At the back of each ankle of a small walking robot, an anodised aluminium leg arm swings on a fixed upright. This part is the bearing between them.

Measured along the pivot axis from the upright's rear face:

- the arm lies from 0.6 to 2.1 mm and has a 5.0 mm hole;
- an M3 screw with a 5.6 mm head passes through from behind, into a lock nut on the far side of the upright, whose hole is 3.2 mm.

The arm swings ±20° at every step, ±35° at most, and must stay free when the nut is tight. It must not slip off backwards. The load is normally half the robot's 2.9 N, at worst all of it, with knocks when it falls. It runs dry and indoors. Each robot has two, so 4,000 a year are needed.

If the screw clamped the arm, the ankle would bind. The bush is therefore longer than the arm is thick: 0.6 gap + 1.5 arm + 0.6 float = 2.7 mm. The screw clamps the bush hard against the upright, and the arm stays loose on it.

The body is 4.9 mm in diameter, 0.1 under the arm's hole. Even the whole weight gives only 2.9 / (4.9 × 1.5) = 0.4 MPa, so plain brass can run dry against the anodised aluminium. C360 cuts freely, and the piece is turned from bar and parted off.

A flange 7.5 in diameter and 0.8 thick overlaps the arm by 1.25 mm all round and seats the screw head. The bore is 3.2 for the M3 screw, and a 0.3 chamfer leads the bush into the arm.

CAD program (CadQuery, mm):

```python
"""Pivot bush. Clamped to the foot's upright; the leg's rear arm turns on it.

z = 0 is the flange's inner face; z runs forwards, and the upright's rear face is at z = BUSH_L.
"""

import cadquery as cq

SHEET = 1.5
M3_CLEAR = 3.2
PIVOT_D = 5
BUSH_D, BUSH_FLANGE_D, BUSH_FLANGE_T, BUSH_CHAMFER = PIVOT_D - 0.1, 7.5, 0.8, 0.3
PIVOT_GAP, PIVOT_FLOAT = 0.6, 0.6
BUSH_L = PIVOT_GAP + SHEET + PIVOT_FLOAT

result = (
    cq.Workplane("XY")
    .circle(BUSH_FLANGE_D / 2)
    .extrude(-BUSH_FLANGE_T)
    .faces(">Z")
    .workplane()
    .circle(BUSH_D / 2)
    .extrude(BUSH_L)
    .faces(">Z")
    .edges()
    .chamfer(BUSH_CHAMFER)
    .faces(">Z")
    .workplane()
    .hole(M3_CLEAR)
)
```
